- Clamps a stack of wheels on an axle, by one central M16 × 40 screw.
- It presses on the end face of an aluminium hub. The hub's bore is 80 mm with a 0.5 mm chamfer and a 12 mm keyway.
- Around it is a disc with an 88 mm bore, whose outer face lies 24 mm from the hub's face.
- The axle ends 1 mm below the hub's face.
- The screw head is 24 mm across and 16 high; it may stand out a few millimetres.
- Clamping force: up to 115 kN. The hub yields at about 270 MPa.
- 80 a year, used indoors.

Only a narrow ring of hub is available between its 80 mm bore and the disc's 88 mm one, so the cap uses nearly all of it. It is 87.8 mm across, and the edge that presses has a chamfer of just 0.5 mm. That leaves about 730 mm² beside the keyway, and 115 kN gives 158 MPa on the aluminium.

The cap is C45, 23 mm thick, which nearly fills the depth of the disc's bore and keeps it stiff out to the rim. A 26 mm counterbore, 13 mm deep, sinks the screw head so that it stands out by 3 mm. The 10 mm left under the head sees 115 kN / (π × 24 × 10) = 153 MPa in shear.

It is turned and parted off. The face that clamps is cut in a second chucking.

The model, in CadQuery:

```python
"""End cap."""

import cadquery as cq

DISC_BORE = 88
CAP_T, CAP_SINK = 23, 13
CLEAR_HOLE = {5: 5.5, 6: 6.6, 8: 9, 10: 11, 12: 13.5, 16: 17.5}
LEAD_IN = 0.5


def section(points):
    """Half a round piece, as (radius, z)."""
    return cq.Workplane("XZ").polyline(points).close()


CAP_R = (DISC_BORE - 0.2) / 2
CAP_RIM = [(CAP_R - 1, CAP_T), (CAP_R, CAP_T - 1), (CAP_R, LEAD_IN), (CAP_R - LEAD_IN, 0)]
CAP_BORE = [(13, CAP_T), (13, CAP_T - CAP_SINK), (CLEAR_HOLE[16] / 2, CAP_T - CAP_SINK), (CLEAR_HOLE[16] / 2, 0)]

cap = section([*CAP_RIM, *CAP_BORE[::-1]]).revolve(360, (0, 0, 0), (0, 1, 0))

result = cap
```
